- Covers the service window in a robot's elbow, through which a hand reaches a drive belt and plugs.
- Datum: window centre on the housing's flat outer face, x forward, z up, mm.
- Window: 170×142. M4 threads at (−55,±78), (65,±78) and (±92,0).
- Behind the window a plug holder comes within 2 mm of the face.
- Beside it, hose and signal fittings reach x−107, and a motor cover fills R102 round (−155,−167).
- Needed: 400 a year.
- It rides on the moving arm, is opened for service, bedded in sealant for IP54, and gets weld spatter and knocks.

With 2 mm behind the face there is no room for ribs or a turned-in edge, so the lid is a flat sheet. I choose 5052-H32 aluminium, 3 mm thick: light on a moving arm, and stiff enough to lie flat on its sealant between screws at most 120 mm apart.

It is laser cut to 198 × 170 mm, tumbled to take off the sharp edges, and painted. That size overlaps the window by 14 mm on every side, with the six holes in the middle of the land. The left edge stays 8 mm clear of the fittings.

The corners have a 16 mm radius. The lower left one therefore passes the motor cover with about 3.6 mm to spare; a square corner would run into it. Clearance holes of 4.5 mm let the lid go back on easily after service.

The model, in build123d:

```python
"""Elbow lid, drawn flat with x forward and y up (the brief's z). The origin is the elbow's axis, so the window's centre lies at (155, 163); the face at z = 3 lies on the housing."""

import math
from typing import NamedTuple
from build123d import *

PITCH = {3: 0.5, 4: 0.7, 5: 0.8, 6: 1, 8: 1.25, 10: 1.5, 12: 1.75}
TAP_DRILL = {3: 2.5, 4: 3.3, 5: 4.2, 6: 5, 8: 6.8, 10: 8.5, 12: 10.2}
CLEARANCE = {3: 3.4, 4: 4.5, 5: 5.5, 6: 6.6, 8: 9, 10: 11, 12: 13.5, 16: 18}


def spot(axis, u, v, w):
    """A point at w along the axis; u, v are y, z across "x", x, z across "y", and x, y across "z"."""
    return Vector(*{"x": (w, u, v), "y": (u, w, v), "z": (u, v, w)}[axis])


def polar(r, degrees, centre=(0, 0)):
    return centre[0] + r * math.cos(math.radians(degrees)), centre[1] + r * math.sin(math.radians(degrees))


def grid(us, vs):
    return tuple((u, v) for u in us for v in vs)


class Screws(NamedTuple):
    """Like screws along one axis: the heads bear at seat, and the tapped holes begin at joint."""
    axis: str
    places: tuple
    size: int
    length: float
    seat: float
    joint: float
    kind: str = "ISO4762"

    way = property(lambda s: 1 if s.joint > s.seat else -1)
    pitch = property(lambda s: 1 if s.kind == "plug" else PITCH[s.size])
    core = property(lambda s: s.size - 1 if s.kind == "plug" else TAP_DRILL[s.size])
    threaded = property(lambda s: s.seat + s.way * (s.length + 2 * s.pitch))
    drilled = property(lambda s: s.threaded + s.way * 2 * s.pitch)

    def shifted(self, by):
        """The same screws in a frame in which their origin lies at by."""
        u, v, w = (Vector(by).dot(spot(self.axis, *e)) for e in ((1, 0, 0), (0, 1, 0), (0, 0, 1)))
        return self._replace(places=tuple((a + u, b + v) for a, b in self.places), seat=self.seat + w, joint=self.joint + w)


ELBOW_FAR = 86
LID = (56, 254, 78, 248)
LID_SCREWS = Screws("y", (*grid((100, 220), (85, 241)), (63, 163), (247, 163)), 4, 10, ELBOW_FAR + 3, ELBOW_FAR)


def tangents(circles):
    """A taut line led anticlockwise round (u, v, r) circles, a negative r being a hollow: the angles at which it meets and leaves each."""
    leave = [math.degrees(math.atan2(b[1] - a[1], b[0] - a[0]) - math.acos((a[2] - b[2]) / math.dist(a[:2], b[:2]))) for a, b in zip(circles, [*circles[1:], circles[0]])]
    return [(leave[k - 1], leave[k - 1] + ((leave[k] - leave[k - 1]) % 360 if c[2] > 0 else -((leave[k - 1] - leave[k]) % 360))) for k, c in enumerate(circles)]


def rounded(u0, u1, v0, v1, r):
    """The four corner circles of a rounded rectangle."""
    return [(u0 + r, v0 + r, r), (u1 - r, v0 + r, r), (u1 - r, v1 - r, r), (u0 + r, v1 - r, r)]


def outline(axis, circles, w=0):
    arcs = [[spot(axis, *polar(r, t, (u, v)), w) for t in (a, (a + b) / 2, b)] for (u, v, r), (a, b) in zip(circles, tangents(circles))]
    return Wire([e for arc, after in zip(arcs, [*arcs[1:], arcs[0]]) for e in (Edge.make_three_point_arc(*arc), Edge.make_line(arc[2], after[0]))])


with BuildPart() as lid:
    with BuildSketch():
        add(Face(outline("z", rounded(*LID, 16))))
        with Locations(*LID_SCREWS.places):
            Circle(CLEARANCE[4] / 2, mode=Mode.SUBTRACT)
    extrude(amount=LID_SCREWS.seat - ELBOW_FAR)

result = lid.part
```
